This shell is the port half of a 20 kg UAV's fuselage, joined to a starboard half on the upright middle plane and to frames inside; 200 are needed a year. With stations aft and heights from the fuselage axis, its outside is 133 mm round at 93, 182 wide and 158 high at 600, and 70 round from 1,270 to 1,455. The top is open from 174 to 750 above height 60 (50 ahead of 330), the belly from 515 to 668 (out to 35 from the middle plane, and to 54 behind 542, where a flush door lies with 0.4 mm of play) and from 900 to 977 (out to 27); through the side pass a heat sink's fins, 72 by 34, at (261, −3), a 10 mm catapult pin at (378, −65) whose 690 N the shell must not take, a 12 mm switch at (845, 30), tail fittings of 10, 7 and 4 mm at 1,219, 1,266 and 1,320, and motor screws at 1,434 whose 5.7 mm heads bear on a ring inside. The half also takes four M3 nose screws at 98.5, 2.9 mm belly screws at 256 and 440, M3 tail screws at 1,219 and 1,320, and thirteen 2.5 mm rivets.

The shell is long, doubly curved and thin, and 200 a year suit one forming tool. I form it from polycarbonate sheet to a 1.1 mm wall, then rout the openings and drill the holes.

The split on the middle plane lets the half leave its tool sideways. Back and belly would otherwise run flat along that direction, so they get draft: 1.5° on the belly where it is fullest, and at most 1° on the back, which is rounder. Each edge stops 0.08 mm short of the plane, to leave room for the bond.

The catapult pin passes through a slot 12 mm wide, so that the launch force goes to the frame inside and not to the sheet. With 345 N on each end, 37 mm outside a bracket bored 10.1 mm, the pin tilts and bends about 0.4 mm at the skin. A slot of 10.6 mm would clear it by only 0.3 mm on each side, and the pin would lean on the sheet; 12 mm leaves 1 mm, of which 0.6 mm stays free under that load. The motor screws get 6.2 mm holes for the same reason: their heads go through the plastic and clamp on the metal ring. The routed side window has 8 mm corners, because a sharp corner in polycarbonate starts cracks. For the same reason the inside corners of the belly openings and of the pin slot's inboard end, seven in all, are rounded to 4.2 mm. An 8 mm cutter can follow that; no router can cut them square.

The belly openings are cut straight up, with straight ends. I ask the belly door's designer for the same plan, 0.4 mm smaller all round: straight, upright ends and 3.8 mm corners. The door's present ends curve back toward the sides and would leave gaps of about 3.5 mm there. The starboard half needs the same slot and corners, which I ask of its designer.

CAD program (FreeCAD, mm):

```python
"""Port fuselage half.

x runs forward, so station 600 aft is x = -600; y runs to port from the middle plane, z up from the fuselage's axis.
"""

import FreeCAD as App
import Part
from FreeCAD import Vector
from math import ceil, cos, radians, sin, tan

BOND = 0.12  # bond line
WALL = 1.1
SEAM = 0.08  # half the bond line between the two halves
DRAFT = 1.5  # degrees at the seam, for a fullness of 3 or more; less below that, and none at 2
HULL = [  # station, half width, belly, back, fullness of the back, fullness of the belly
    (-93, 66.5, 66.5, 66.5, 2, 2), (-101, 67.8, 67.8, 67.8, 2, 2), (-109, 69.1, 69.1, 69.1, 2, 2),
    (-150, 76, 73, 79, 2.15, 2.35), (-210, 83.5, 76, 88, 2.3, 2.8), (-300, 89.5, 79, 91, 2.4, 3.5),
    (-380, 91, 80, 89, 2.45, 4), (-600, 91, 80, 78, 2.65, 4), (-780, 91, 80, 78, 2.65, 4),
    (-870, 86, 79.5, 75, 2.45, 3.7), (-950, 73, 74, 66, 2.3, 3.1), (-1030, 57, 64, 52, 2.15, 2.4),
    (-1100, 46, 52, 43, 2, 2.1), (-1176, 39, 40, 38.5, 2, 2), (-1205, 37, 37, 37, 2, 2),
    (-1270, 35, 35, 35, 2, 2), (-1455, 35, 35, 35, 2, 2)]
NOSE_X, BOOM_X = HULL[0][0], HULL[-1][0]
NOTCH, NOTCH_R = (-750, -174), 8  # the opening in the back for the wing saddle and the battery lid
SILL_X, SILL_Z = -330, 50  # ahead of the wing it is cut deeper, to let the battery through
PORT_X, PORT_Y = -528, 35  # the recess in the belly: the cushion blower's intake, and the finger hold of the cushion's door
DOOR_X = (-555, -655)
DOOR_Y = 54
SINK_SLOT, SINK_Y = (-964, -913), 27
BELLY_END = 13  # the belly openings run that far past their stations
CUTTER_R = 4.2  # inside corners of routed openings
LAUNCH_X = -378
LAUNCH_Z = -65
LAUNCH_D = 10
LAUNCH_SLOT, LAUNCH_SILL = LAUNCH_D + 2, 66.6  # the pin has room to tilt and bend; the opening ends that far from the seam
BEARERS = ((-256, 28), (-440, 40))  # station and half pitch of the belly screws
RADIO_SEAT = (-261, 79, -3)
COOLER_SLOT = (80, 40)
COOLER_R = 8
STRINGER_X, STRINGER_L, STRINGER_Z = -564, 366, (0, -26)
HAT_W = 22
HAT_T = 0.8
HAT_RIVET = 7.5
STRINGER_RIVETS = [56 * k for k in range(-3, 4)]
CLIP_X, CLIP_Z = (-134, -211, -310, -916, -1046, -1120), 8
RIVET_D, RIVET_GRIP = 2.5, 2.1
MASTER_X, MASTER_Z, MASTER_D = -845, 30, 12  # the key switch on the port side
WING_Z = 60
TAIL_X = -1171
TAIL_ANGLE = 30
TAIL_ROOT = 40
TAIL_ROD_X = -48
TAIL_ROD_D = 10
TAIL_PIN_X = -149
TAIL_PIN_D = 4
TAIL_LEAD_X, TAIL_LEAD_D, TAIL_LUG, TAIL_SCREW_ANGLE = -95, 7, 2.5, 30
MOUNT_SCREWS_X = -1434
BOOM_HEAD_D = 6.2


def pos(x, y, z):
    return App.Placement(Vector(x, y, z), App.Rotation())


def facing(origin, normal):
    """A place whose z looks along normal and whose x looks forward."""
    x = Vector(1, 0, 0)
    return App.Placement(origin, App.Rotation(x, normal.cross(x), normal, "ZXY"))


def hole(at, d, depth, over=1):
    peg = Part.makeCylinder(d / 2, depth + over, Vector(0, 0, -depth))
    peg.Placement = at
    return peg


def panel(xs, ys, zs, axis, radius):
    """A block with its four edges along axis rounded."""
    block = Part.makeBox(xs[1] - xs[0], ys[1] - ys[0], zs[1] - zs[0], Vector(xs[0], ys[0], zs[0]))
    corners = [e for e in block.Edges if abs(e.tangentAt(e.FirstParameter).dot(axis)) > 0.9]
    return block.makeFillet(radius, corners)


def hull_row(x):
    """The row of HULL at a station, on curves that never overshoot."""
    k = max(0, min(sum(row[0] >= x for row in HULL) - 1, len(HULL) - 2))
    step = HULL[k + 1][0] - HULL[k][0]
    t, row = (x - HULL[k][0]) / step, []
    for i in range(1, 6):
        p, q, r = ((HULL[j + 1][i] - HULL[j][i]) / (HULL[j + 1][0] - HULL[j][0]) for j in (max(k - 1, 0), k, min(k + 1, len(HULL) - 2)))
        a, b = (2 * u * v / (u + v) * step if u * v > 0 else 0 for u, v in ((p, q), (q, r)))
        row.append((1 + 2 * t) * (1 - t) ** 2 * HULL[k][i] + t * (1 - t) ** 2 * a + t * t * (3 - 2 * t) * HULL[k + 1][i] + t * t * (t - 1) * b)
    return row


def hull_point(x, angle):
    """On the port side: angle -90 is the keel, 0 the widest line, 90 the spine."""
    half, belly, back, n_back, n_belly = hull_row(x)
    high, n = (back, n_back) if angle >= 0 else (belly, n_belly)
    c, s = abs(cos(radians(angle))), sin(radians(angle))
    k = (c ** n + abs(s) ** n) ** (-1 / n)
    return Vector(x, half * c * k, (high - tan(radians(DRAFT)) * min(n - 2, 1) * half * c * k) * s * k)


def hull_normal(x, angle):
    around = hull_point(x, min(angle + 0.1, 90)) - hull_point(x, max(angle - 0.1, -90))
    normal = around.cross(hull_point(x + 0.5, angle) - hull_point(x - 0.5, angle))
    normal = Vector(normal.x, normal.y if abs(angle) < 90 else 0, normal.z)
    normal.normalize()
    return normal


def hull_angle(x, z=None, y=None):
    """Where the side is z high, or the belly y wide."""
    low, high = -90, (90 if y is None else 0)
    for _ in range(24):
        middle = (low + high) / 2
        point = hull_point(x, middle)
        if point.z < z if y is None else point.y < y:
            low = middle
        else:
            high = middle
    return low


def on_hull(x, angle, lift=0.05):
    normal = hull_normal(x, angle)
    return facing(hull_point(x, angle) + normal * lift, normal)


def hull_curve(x, inset):
    points = []
    for k in range(25):
        point, normal = hull_point(x, 7.5 * k - 90), hull_normal(x, 7.5 * k - 90)
        point = point - Vector(0, normal.y, normal.z) * (inset / (1 - normal.x ** 2))
        points.append(Vector(x, SEAM if k in (0, 24) else point.y, point.z))
    curve = Part.BSplineCurve()
    curve.interpolate(Points=points, Parameters=[float(k) for k in range(25)])
    return curve


def hull_band(x):
    """Section of the skin at a station."""
    outer, inner = hull_curve(x, 0), hull_curve(x, WALL)
    return Part.Wire([
        outer.toShape(),
        Part.LineSegment(outer.EndPoint, inner.EndPoint).toShape(),
        inner.toShape(),
        Part.LineSegment(inner.StartPoint, outer.StartPoint).toShape()])


def hull_stations(front, rear):
    """Sections crowd toward the nose, where the shape changes fastest."""
    count = max(3, ceil((front - rear) / 17))
    fractions = [k / count for k in range(count + 1)]
    return [front + (rear - front) * f * (0.2 + 1.8 * f - f * f) for f in fractions]


def back_opening():
    """The opening in the back."""
    rear, front = [panel((x, NOTCH[1]), (-100, 100), (floor - BOND, 130), Vector(0, 1, 0), NOTCH_R)
                   for x, floor in ((NOTCH[0], WING_Z), (SILL_X, SILL_Z))]
    return rear.fuse(front).removeSplitter()


def belly_cut(xs, y):
    """An opening in the belly that reaches y to each side."""
    return panel((min(xs) - BELLY_END, max(xs) + BELLY_END), (-y, y), (-100, -55), Vector(0, 0, 1), CUTTER_R)


LINING = WALL + BOND
TAIL = App.Placement(Vector(TAIL_X, 0, 0), App.Rotation(Vector(1, 0, 0), TAIL_ANGLE))  # in the body
ALONG_Y = App.Placement(Vector(0, 0, 0), App.Rotation(Vector(1, 0, 0), -90))
COOLER_WINDOW = [(middle - size / 2, middle + size / 2) for middle, size in zip(RADIO_SEAT[::2], COOLER_SLOT)]
BELLY_OPENINGS = {"cushion port": ((PORT_X, DOOR_X[0]), PORT_Y), "cushion door": (DOOR_X, DOOR_Y), "heat sink opening": (SINK_SLOT, SINK_Y)}


def stringer_place(z):
    """The hat's flanges lie on a chord of the skin; its z looks outward."""
    x = STRINGER_X + STRINGER_L / 2
    a, b = (on_hull(x, hull_angle(x, z + way * HAT_W / 2), -LINING).Base for way in (-1, 1))
    return facing(Vector(STRINGER_X, (a.y + b.y) / 2, (a.z + b.z) / 2), Vector(0, b.z - a.z, a.y - b.y))


STRINGERS = [stringer_place(z) for z in STRINGER_Z]
HAT_RIVETS = [pos(x, -HAT_RIVET, RIVET_GRIP - HAT_T) for x in STRINGER_RIVETS]
CLIPS = [on_hull(x, hull_angle(x, CLIP_Z)) for x in CLIP_X]
RIVETS = [*[STRINGERS[0] * at for at in HAT_RIVETS], *CLIPS]
NOSE_SCREWS = [on_hull(NOSE_X - 5.5, 45 * k - 67.5) for k in range(4)]
BOOM_SCREWS = [on_hull(MOUNT_SCREWS_X, 45 * k - 90) for k in range(5)]
BELLY_SCREWS = [on_hull(x, hull_angle(x, y=y)) for x, y in BEARERS]
TAIL_SCREWS = [on_hull(TAIL_X + x, TAIL_ANGLE + TAIL_SCREW_ANGLE, TAIL_LUG + 0.15) for x in (TAIL_ROD_X, TAIL_PIN_X)]
TAIL_SOCKETS = [(TAIL * pos(x, TAIL_ROOT, 0) * ALONG_Y, d) for x, d in ((TAIL_ROD_X, TAIL_ROD_D), (TAIL_PIN_X, TAIL_PIN_D), (TAIL_LEAD_X, TAIL_LEAD_D))]
MASTER = on_hull(MASTER_X, hull_angle(MASTER_X, MASTER_Z), 0.1)


def skin_holes():
    """Place and diameter of each drilled hole in the fuselage half."""
    return [*[(at, RIVET_D + 0.1) for at in RIVETS], *[(at, 3.4) for at in NOSE_SCREWS], *[(at, BOOM_HEAD_D) for at in BOOM_SCREWS], *[(at, 3.2) for at in BELLY_SCREWS],
            *[(at * pos(0, 0, -TAIL_LUG), 3.2) for at in TAIL_SCREWS], *[(at * pos(0, 0, hull_row(at.Base.x)[0] - TAIL_ROOT), d + 0.5) for at, d in TAIL_SOCKETS],
            (MASTER, MASTER_D + 0.2)]


bands = [hull_band(x) for x in hull_stations(NOSE_X, BOOM_X)]

r = LAUNCH_SLOT / 2
top, bottom = LAUNCH_Z, LAUNCH_Z - 20
a = Vector(LAUNCH_X + r, LAUNCH_SILL, top)
b = Vector(LAUNCH_X - r, LAUNCH_SILL, top)
c = Vector(LAUNCH_X - r, LAUNCH_SILL, bottom)
d = Vector(LAUNCH_X + r, LAUNCH_SILL, bottom)
launch = Part.Wire([
    Part.Arc(a, Vector(LAUNCH_X, LAUNCH_SILL, top + r), b).toShape(),
    Part.LineSegment(b, c).toShape(),
    Part.Arc(c, Vector(LAUNCH_X, LAUNCH_SILL, bottom - r), d).toShape(),
    Part.LineSegment(d, a).toShape()])
launch_slot = Part.Face(launch).extrude(Vector(0, 100 - LAUNCH_SILL, 0))
# its inboard end is rounded
launch_slot = launch_slot.makeFillet(CUTTER_R, [e for e in launch_slot.Edges if e.CenterOfMass.y < LAUNCH_SILL + 0.001])

half = Part.makeLoft(bands, True, False, False, 8)
half = half.cut(back_opening())
for xs, y in BELLY_OPENINGS.values():
    half = half.cut(belly_cut(xs, y))
half = half.cut(launch_slot)
half = half.cut(panel(COOLER_WINDOW[0], (30, 100), COOLER_WINDOW[1], Vector(0, 1, 0), COOLER_R))
half = half.cut([hole(at, size, 4, 2) for at, size in skin_holes()])

result = half
Part.show(result)
```
